A plastic controller front is screwed to a steel cabinet door over a cut-out of 176 x 126 mm, and water that drips down the door must stay out. The front measures 204 x 152 mm with 5 mm corners and a rim 2.5 mm wide; four bosses, 5.8 mm across and centred at ±95 and ±45 mm from its middle, rest on the door and keep the rim 1 mm off it. The seal has to stay in place while the front is offered up, and 400 are wanted a year.

The bosses fix the final gap, so the seal must be soft enough not to hold them off the door. Closed-cell sponge, 1.5 mm thick, is squeezed by a third to fill the 1 mm; it shuts out water without bending the plastic rim between screws.

The outline follows the front, 204 x 152 mm with 5 mm corners, so no edge shows. The opening is 196.5 x 144.5 mm, which makes a frame 3.75 mm wide. That covers the 2.5 mm rim and reaches 1.25 mm further in, but with a plain inner edge it would clear the bosses by only 0.35 mm sideways. That is too little for blanking and for placing by hand, and sponge under a boss would spoil the gap. So the inner edge has a round notch of 4.5 mm radius about each boss's centre: it clears the boss by 1.6 mm and leaves the frame 2.5 mm wide there, as wide as the rim.

Self-adhesive sheet holds it to the door during fitting. It is blanked in one piece, because a joint in so narrow a frame would be the first place to leak.

CAD program (FreeCAD, mm):

```python
"""Bezel gasket."""

import FreeCAD as App
import Part
from FreeCAD import Vector

BEZEL_GASKET_T = 1.5
BEZEL = (204, 152)
BOSSES = [(y, z) for y in (-95, 95) for z in (-45, 45)]
NOTCH_R = 4.5  # 1.6 mm clear of the bosses, for placing by hand


def pad(width, height, r):
    """A plate centred on the x axis, with its four corners rounded."""
    plate = Part.makeBox(BEZEL_GASKET_T, width, height, Vector(0, -width / 2, -height / 2))
    corners = [e for e in plate.Edges if e.BoundBox.XLength > BEZEL_GASKET_T / 2]
    return plate.makeFillet(r, corners)


outer = pad(*BEZEL, r=5)
inner = pad(*[size - 7.5 for size in BEZEL], r=2)

result = outer.cut(inner)
for y, z in BOSSES:
    result = result.cut(Part.makeCylinder(NOTCH_R, BEZEL_GASKET_T, Vector(0, y, z), Vector(1, 0, 0)))
Part.show(result)
```
